An M6 stud pulls a brake jaw of phenolic laminate toward a spindle. Please design what the stud screws into.

Measured from the spindle axis, the stud runs level, 16 above. The jaw has a T-shaped slot round it, open at the top. The slot's floor, which takes the pull, is 13.5 out from the axis; the slot is 10.1 wide and 5.4 deep there, behind a mouth 7 wide, and its round lower end is at height 9.8 with corners of radius 3.8. A 6.6 hole in the floor lets the stud through. After assembly a 56 bore, centred on the spindle, surrounds the jaw.

The pull is 1.3 kN, and 2 kN from a firm hand. The laminate should see less than 30 MPa under it. The stud is screwed in blind from the far side, so the part may neither turn nor fall out. Dry place; one needed.

A plain hexagon nut, 10 across flats, bears only inside its chamfer, on a ring that may be as small as 8.9 across. Round the 6.6 hole it would then press on only about 28 mm² of laminate, or 71 MPa at 2 kN. This is a slot nut, 10 wide, 12 high and 5 thick, milled from C45 flat bar and tapped M6.

It bears on about 75 mm² round the stud's hole, so 2 kN gives 27 MPa. With 0.1 of play in the 10.1 slot it cannot turn, and the slot's lips back it while the stud is being screwed in. The lower corners have a radius of 4, a little more than the slot's 3.8, so the nut sits down fully.

The surrounding bore closes the slot's open top and keeps the nut in, but it is tight there. A square upper corner would lie 28.7 from the spindle axis, and the bore's radius is 28. A 2 mm bevel at the top of the back brings the nut to within 27.5.

The bearing face is cut last, square to the thread.

CAD program (FreeCAD, mm):

```python
"""Brake nut. A slot nut that spreads the stud's pull over the floor of the jaw's T-slot; z = 0 lies on that floor, z runs outward along the stud's axis, and y points up."""

import FreeCAD as App
import Part
from FreeCAD import Vector

LEAD_IN = 0.5
NUT_W, NUT_H, NUT_T, NUT_THREAD = 10, 12, 5, 6
NUT_FOOT_R, NUT_TOP_R, NUT_BEVEL = 4, 1, 2  # the bevel clears the bore that surrounds the jaw


def upright_edges(shape, y):
    """The edges along z at height y."""
    return [e for e in shape.Edges
            if e.BoundBox.ZLength > NUT_T - 0.01 and abs(e.CenterOfMass.y - y) < 0.01
            and abs(abs(e.CenterOfMass.x) - NUT_W / 2) < 0.01]


h = NUT_H / 2
nut = Part.makeBox(NUT_W, NUT_H, NUT_T, Vector(-NUT_W / 2, -h, 0))
nut = nut.makeFillet(NUT_FOOT_R, upright_edges(nut, -h))
nut = nut.makeFillet(NUT_TOP_R, upright_edges(nut, h))
nut = nut.makeChamfer(LEAD_IN, [e for e in nut.Edges if e.CenterOfMass.z > NUT_T - 0.01])

# Bevel at the top of the back, lead-in at the foot of the face
side = [(LEAD_IN - h, 0), (h, 0), (h, NUT_T - NUT_BEVEL), (h - NUT_BEVEL, NUT_T), (-h, NUT_T), (-h, LEAD_IN)]
points = [Vector(-NUT_W, y, z) for y, z in side]
profile = Part.Face(Part.makePolygon(points + points[:1]))
nut = nut.common(profile.extrude(Vector(2 * NUT_W, 0, 0)))
nut = nut.cut(Part.makeCylinder(NUT_THREAD / 2, NUT_T + 2, Vector(0, 0, -1)))

result = nut.removeSplitter()
Part.show(result)
```
